A folding quadcopter needs a middle deck that closes its lower shell and holds four swinging arms down; 100,000 a year, dry use. From the hull's centre, nose toward -y, heights from the ground: the lower shell's rim is at 25, and its hinge posts, 4.83 mm across at 26.75, end at 28.95 at (±44, ±57.5). They may sit 0.13 mm off. Each square-heeled arm, 12.4 wide from 20 to 28 with a 7.56 mm socket down to 26.7, folds 128.8° inward from 32° fore or aft of abeam. A landing lifts each hinge with 106 N against a 1.7 mm screw from above. On top come a flight board, underside at 30, screwed at (±12, -37) and (±12, 34), and a canopy with its rim at 32.5, screwed from below at (±14.5, -55) and (±13, 55). Underneath, a battery's top slides at 20.1, and 2.8 mm camera pegs at y -64, height 15.4, must be kept down.

The 106 N at each hinge sets the corners. Each stub is an upturned ABS channel 16 mm wide, its top at 31, and ends as the upper half of a fork. A collar there reaches down to 26.75 inside the arm's socket and takes the post's top in a 5.13 mm hole. That leaves 0.15 mm a side for the posts' error and a collar wall of 1.05 mm. The screw's head bears on 4.6 mm² round a 2.1 mm hole: 106 / 4.6 = 23 MPa, against about 42 for ABS.

The deck itself is 1 mm thick, so ribs of 1.8 mm run across it at y ±34 to take up the stubs' walls. A wall in each fork stops the arm's square heel.

Rails at 20.25 leave the battery 0.15 mm, and two fingers close over the camera's pegs. Cups locate the canopy's screw bosses. Fork and channels open downward, so the moulding needs no slides.

The model, in CadQuery:

```python
"""Frame."""

import math
import cadquery as cq

WALL = 1.1
RIB = 1.1  # at the root
DRAFT = 1
RIB_DRAFT = 0.7
SEAM = 0.05
SCREW_L = 6
SCREW_HEAD_D = 3.2
PILOT_D, CLEAR_D, WELL_D, BOSS_D = 1.45, 1.9, 4.1, 4.2  # the pilot hole at its mouth
ROTOR_XY = 80
ARM_L = 42.5  # hinge to rotor
ARM_ANGLE = 32  # from abeam
HINGE_X = ROTOR_XY - ARM_L * math.cos(math.radians(ARM_ANGLE))
HINGE_Y = ROTOR_XY - ARM_L * math.sin(math.radians(ARM_ANGLE))
CORNERS = {"front left": (1, -1), "rear right": (-1, 1), "front right": (-1, -1), "rear left": (1, 1)}
BODY_W, NOSE_W, TAIL_W = 48.5, 37, 39
NOSE_Y, WAIST_FRONT_Y, WAIST_REAR_Y, TAIL_Y = -70, -30, 36, 65.5
CORNER_R = 2
SPLIT_Z = 25
CANOPY_Z = 32.5
DECK_Z = SPLIT_Z + 1
CANOPY_SCREWS = [(14.5, -55), (-14.5, -55), (13, 55), (-13, 55)]
CANOPY_SCREW_Z, CANOPY_BOSS_Z = 28.2, 29.3
CANOPY_GUIDES_Y = (0, 12)
STRIP_W = 33
DECK_WINDOWS = [(0, -51.5, 20, 6), (0, 8, 14, 44), (15.5, 3, 9, 44), (-15.5, 3, 9, 44), (16.6, -12.5, 11.2, 16)]  # x, y, width, length
STUB_W, STUB_L, STUB_TOP_Z = 16, 33, 31
TRAY_TOP_Z = 19.8
FORK_Z = 28.2
FORK_SLOT_L = 17
CROSS_RIB_Y, CROSS_RIB_T, GUSSET_Y, GUSSET_X = 34, 1.8, 53, 21.7  # ribs of the deck that take up the stubs' two walls
WIRE_WAY_X = 18  # the stubs open into the hull as far in as this
POST_D = 5
HUB_D = 7.3
POST_PILOT = 2.2
COLLAR_PLAY = 0.3  # on the diameter, round the post's top and in the arm's hub: frame and belly shrink differently, and the arm turns on the post alone
HULL_CLEAR_D = 2.1  # for the screws that join frame and belly
HINGE_SCREW_Z = 29.95
SEAT_Z = 26.75  # a collar of the frame reaches into the arm as far as this, and the detent keeps the hub up against it
STUB_SCREW = (-14, -2.8)
STUB_BOSS_Z = 23.9
ARM_W = 12.4
ARM_Z = 20
ARM_TOP_Z = 28
CAMERA_Y, CAMERA_Z, CAMERA_TILT = -64, 15.4, 60  # pivot and tilt
CAMERA_W = 19
CAMERA_H = 11.4
PEG_D = 3
NICHE_W = 20.5
NICHE_WALL = 1.3
TILT_STOP_T = 1.7
PACK_FRONT_Y = -15.4
PACK_RIM_Z = 19
PACK_WALL = 1.1
BAY_W = 33.8
BAY_RAIL_X = 8.2
BAY_TOP_Z = PACK_RIM_Z + PACK_WALL + 0.15
KEY_X, KEY_W, KEY_H, KEY_PLAY = 4.5, 1.2, 1.3, 0.6  # a rib on the lid passes a notch in the lintel, so that the pack enters one way only
POWER_H = 5
POWER_FLANGE = 2.2
POWER_WALL = 1.5
POWER_Y = PACK_FRONT_Y - POWER_WALL - POWER_FLANGE / 2
POWER_Z = PACK_RIM_Z - POWER_H / 2
BOARD_Z = 30
BOARD_T = 1
BOARD_SCREWS = [(12, -37), (-12, -37), (12, 34), (-12, 34)]
SHOULDER_L = 2.2
SHOULDER_HEAD_D = 5
BOARD_BOSS_Z = BOARD_Z + (BOARD_T - SHOULDER_L) / 2
GPS_SOCKET = (0, 33.5)
GPS_PLUG_W = 9.25  # Molex PicoBlade
ARM = cq.Location((HINGE_X, -HINGE_Y, 0), (0, 0, 1), -ARM_ANGLE)  # front left


def lean(height, draft=DRAFT):
    return height * math.tan(math.radians(draft))


def extrude_drafted(plan, z0, z1, draft=DRAFT):
    """Extrudes an outline from z0, up or down, narrowing toward z1."""
    prism = plan.extrude(abs(z1 - z0), taper=draft)
    if z1 < z0:
        prism = prism.mirror("XY")
    return prism.translate((0, 0, z0))


def boss(points, d, z0, z1, draft=RIB_DRAFT):
    """Round bosses or cored holes, d across at z0, narrowing toward z1."""
    height, base, axis = abs(z1 - z0), cq.Vector(0, 0, z0), cq.Vector(0, 0, z1 - z0)
    if draft:
        solid = cq.Solid.makeCone(d / 2, d / 2 - lean(height, draft), height, base, axis)
    else:
        solid = cq.Solid.makeCylinder(d / 2, height, base, axis)
    return cq.Workplane("XY").pushPoints(points).eachpoint(lambda loc: solid.moved(loc))


def bore(points, d, z0, z1, lead_in=0, draft=0):
    """Holes from their mouths at z0 to z1."""
    holes = boss(points, d, z0, z1, draft)
    if lead_in:
        holes = holes.add(boss(points, d + 2 * lead_in, z0, z0 + math.copysign(1.5 * lead_in, z1 - z0), 45))
    return holes


def pilot(points, z0, z1):
    """The tapered holes in which screws form their thread."""
    return bore(points, PILOT_D, z0, z1, 0.25, RIB_DRAFT)


def rib(x, y, width, length, z0, z1, draft=RIB_DRAFT):
    """A rib, or a notch, of that size at z0, narrowing toward z1."""
    return extrude_drafted(cq.Workplane("XY").center(x, y).rect(width, length), z0, z1, draft)


def at_corners(shape):
    """A shape in the arm's frame, at all four stubs."""
    front_left = cq.Workplane(obj=shape.val().moved(ARM))
    return front_left.mirror("XZ", union=True).mirror("YZ", union=True)


def corner_points(x, y):
    px, py, _ = (ARM * cq.Location((x, y, 0))).toTuple()[0]
    return [(sx * px, -sy * py) for sx, sy in CORNERS.values()]


def hull_outline(inset=0):
    half = BODY_W / 2 - inset
    nose_x, nose_y = NOSE_W / 2 - inset, NOSE_Y + inset
    tail_x, tail_y = TAIL_W / 2 - inset, TAIL_Y - inset

    def arc_middle(waist_y, x, y):
        """The middle of the arc that leaves the waist lengthwise and ends at x, y."""
        dx, dy = half - x, y - waist_y
        reach = math.hypot(dx, dy) / 2
        return half - reach * math.tan(math.atan2(dx, abs(dy)) / 2), waist_y + math.copysign(reach, dy)

    front_x, front_y = arc_middle(WAIST_FRONT_Y, nose_x, nose_y)
    rear_x, rear_y = arc_middle(WAIST_REAR_Y, tail_x, tail_y)
    plan = (
        cq.Workplane("XY")
        .moveTo(nose_x, nose_y)
        .threePointArc((front_x, front_y), (half, WAIST_FRONT_Y))
        .lineTo(half, WAIST_REAR_Y)
        .threePointArc((rear_x, rear_y), (tail_x, tail_y))
        .lineTo(-tail_x, tail_y)
        .threePointArc((-rear_x, rear_y), (-half, WAIST_REAR_Y))
        .lineTo(-half, WAIST_FRONT_Y)
        .threePointArc((-front_x, front_y), (-nose_x, nose_y))
        .close()
    )
    rounded = plan.val().fillet2D(CORNER_R - inset, plan.vertices("<Y or >Y").vals())
    return cq.Workplane("XY").add(rounded).toPending()


def make_stub():
    half = STUB_W / 2
    plan = (
        cq.Workplane("XY")
        .moveTo(0, -half)
        .threePointArc((half, 0), (0, half))
        .lineTo(-STUB_L, half)
        .lineTo(-STUB_L, -half)
        .close()
    )
    return extrude_drafted(plan, TRAY_TOP_Z, STUB_TOP_Z).faces(">Z").edges("not <X").chamfer(0.7)


def stub_channel():
    """The hollow of one stub, from below; it ends inside the hull, along the deck."""
    half = STUB_W / 2 - WALL
    c, s = math.cos(math.radians(ARM_ANGLE)), math.sin(math.radians(ARM_ANGLE))
    plan = (
        cq.Workplane("XY")
        .moveTo(0, -half)
        .threePointArc((half, 0), (0, half))
        .lineTo(-STUB_L, half)
        .lineTo(-STUB_L, (WIRE_WAY_X - HINGE_X + STUB_L * c) / s)
        .lineTo((WIRE_WAY_X - HINGE_X + half * s) / c, -half)
        .close()
    )
    return extrude_drafted(plan, TRAY_TOP_Z - 1, STUB_TOP_Z - WALL)


def fork_slot():
    """The room in which an arm swings. Its short side is the stop for the arm's heel."""
    heel, reach = -ARM_W / 2 - SEAM - lean(1), STUB_W / 2 + 1
    corners = [(heel, -reach), (reach, -reach), (reach, reach), (-FORK_SLOT_L - 1, reach), (heel - 3, -1), (heel, -1)]
    return extrude_drafted(cq.Workplane("XY").polyline(corners).close(), ARM_Z - 1.5, FORK_Z)


def hull_shadow():
    """The belly's room under the frame."""
    return extrude_drafted(hull_outline(-0.2), TRAY_TOP_Z - 1, SPLIT_Z)


def make_frame():
    finger_x, stop_y = NICHE_W / 2 + 0.8, CAMERA_Y - (CAMERA_H / 2) * math.tan(math.radians(CAMERA_TILT / 2))
    stop_wall = rib(-ARM_W / 2 - 0.4, -4.7, 2, 5, STUB_TOP_Z - WALL, TRAY_TOP_Z).cut(fork_slot())
    frame = (
        at_corners(make_stub())
        .cut(hull_shadow())
        .union(extrude_drafted(hull_outline(), SPLIT_Z, CANOPY_Z))
        .cut(extrude_drafted(hull_outline(WALL), CANOPY_Z, DECK_Z))
        .cut(at_corners(stub_channel()))
        .cut(at_corners(fork_slot()))
        .union(at_corners(stop_wall))
    )
    for sx, sy in CORNERS.values():
        frame = frame.union(rib(sx * (GUSSET_X - 3), sy * GUSSET_Y, 6, RIB + 0.3, DECK_Z, CANOPY_BOSS_Z + 0.6))
        frame = frame.union(rib(sx * (BODY_W / 2 - 2.3), sy * CROSS_RIB_Y, 3.4, RIB + 0.3, DECK_Z, STUB_TOP_Z + 0.5))
    for side in (1, -1):
        frame = frame.union(rib(0, side * CROSS_RIB_Y, BODY_W - 4, CROSS_RIB_T, DECK_Z, BOARD_Z - 1.1))
        frame = frame.union(rib(0, side * CROSS_RIB_Y, BODY_W - 3.4, CROSS_RIB_T, SPLIT_Z, BAY_TOP_Z + KEY_H + 0.3))
    frame = frame.cut(rib(*GPS_SOCKET, GPS_PLUG_W, 2 * CROSS_RIB_T, BOARD_Z, DECK_Z + 1.5))  # room for the socket's pins

    # collars that take the hinge posts' tops and stand in the arms
    hinges = corner_points(0, 0)
    collar_d = POST_D - 2 * lean(SEAT_Z - TRAY_TOP_Z, RIB_DRAFT) + COLLAR_PLAY
    frame = (
        frame.union(boss(hinges, HUB_D, STUB_TOP_Z - WALL, SEAT_Z))
        .cut(bore(hinges, collar_d, SEAT_Z, SEAT_Z + POST_PILOT, 0.1))
        .cut(bore(hinges, HULL_CLEAR_D, STUB_TOP_Z, ARM_TOP_Z))
        .cut(bore(hinges, SCREW_HEAD_D + 0.6, STUB_TOP_Z, HINGE_SCREW_Z))
    )
    stub_screws = corner_points(*STUB_SCREW)
    frame = (
        frame.union(boss(stub_screws, BOSS_D + 0.2, STUB_TOP_Z - WALL, STUB_BOSS_Z))
        .cut(pilot(stub_screws, STUB_BOSS_Z, STUB_TOP_Z - WALL))
    )
    frame = (
        frame.union(boss(BOARD_SCREWS, SHOULDER_HEAD_D, DECK_Z, BOARD_BOSS_Z))
        .union(boss(BOARD_SCREWS, BOSS_D - 0.4, SPLIT_Z, BOARD_BOSS_Z - SCREW_L))
        .cut(pilot(BOARD_SCREWS, BOARD_BOSS_Z, BOARD_BOSS_Z - SCREW_L))
    )
    # cups that locate the canopy
    frame = (
        frame.union(boss(CANOPY_SCREWS, WELL_D + 2.4, DECK_Z, CANOPY_BOSS_Z + 1))
        .cut(bore(CANOPY_SCREWS, BOSS_D, CANOPY_BOSS_Z + 1, CANOPY_BOSS_Z, draft=5))
        .cut(bore(CANOPY_SCREWS, WELL_D, SPLIT_Z, CANOPY_SCREW_Z, draft=RIB_DRAFT))
        .cut(bore(CANOPY_SCREWS, CLEAR_D, CANOPY_BOSS_Z, SPLIT_Z))
    )
    frame = frame.cut(rib(0, NOSE_Y + 0.5, STRIP_W + 0.3, 2.2, CANOPY_Z, DECK_Z))  # seat of the light strip
    for side in (1, -1):
        frame = (
            frame
            # behind the strip's ears
            .union(rib(side * (STRIP_W / 2 - 1), NOSE_Y + 3.15, 5.4, RIB, DECK_Z, CANOPY_Z - 2))
            # rails over the battery
            .union(rib(side * BAY_RAIL_X, (PACK_FRONT_Y + TAIL_Y) / 2, RIB, TAIL_Y - PACK_FRONT_Y - 1.5, SPLIT_Z, BAY_TOP_Z))
            # fingers on the camera's pegs
            .union(rib(side * finger_x, CAMERA_Y, NICHE_WALL, PEG_D, SPLIT_Z, CAMERA_Z + PEG_D / 2))
        )
        for y in CANOPY_GUIDES_Y:
            frame = frame.union(rib(side * (BODY_W / 2 - 2.15), y, 1.4, RIB + 0.3, DECK_Z, CANOPY_Z + 1.2))
            frame = frame.union(rib(side * (BODY_W / 2 - 1.4), y, 1.2, RIB + 0.2, DECK_Z, CANOPY_Z - 0.2))
    frame = (
        frame
        # lintel of the battery bay
        .union(rib(0, TAIL_Y - 0.75, BAY_W - 0.2, WALL, SPLIT_Z, BAY_TOP_Z))
        .cut(rib(KEY_X, TAIL_Y - 0.75, KEY_W + 2 * KEY_PLAY, WALL + 1, BAY_TOP_Z, BAY_TOP_Z + KEY_H + 0.2))
        # finger on the battery plug
        .union(rib(0, POWER_Y, 6, RIB, SPLIT_Z, POWER_Z + POWER_H / 2 + 1))
        # both stops of the camera
        .union(rib(0, stop_y - TILT_STOP_T / 2, CAMERA_W - 1, TILT_STOP_T, SPLIT_Z, CAMERA_Z + CAMERA_H / 2))
    )
    for x, y, width, length in DECK_WINDOWS:
        window = (
            cq.Workplane("XY", origin=(x, y, SPLIT_Z))
            .box(width, length, DECK_Z - SPLIT_Z, centered=(True, True, False))
            .edges("|Z")
            .fillet(2)
        )
        frame = frame.cut(window)
    return frame


result = make_frame()
```
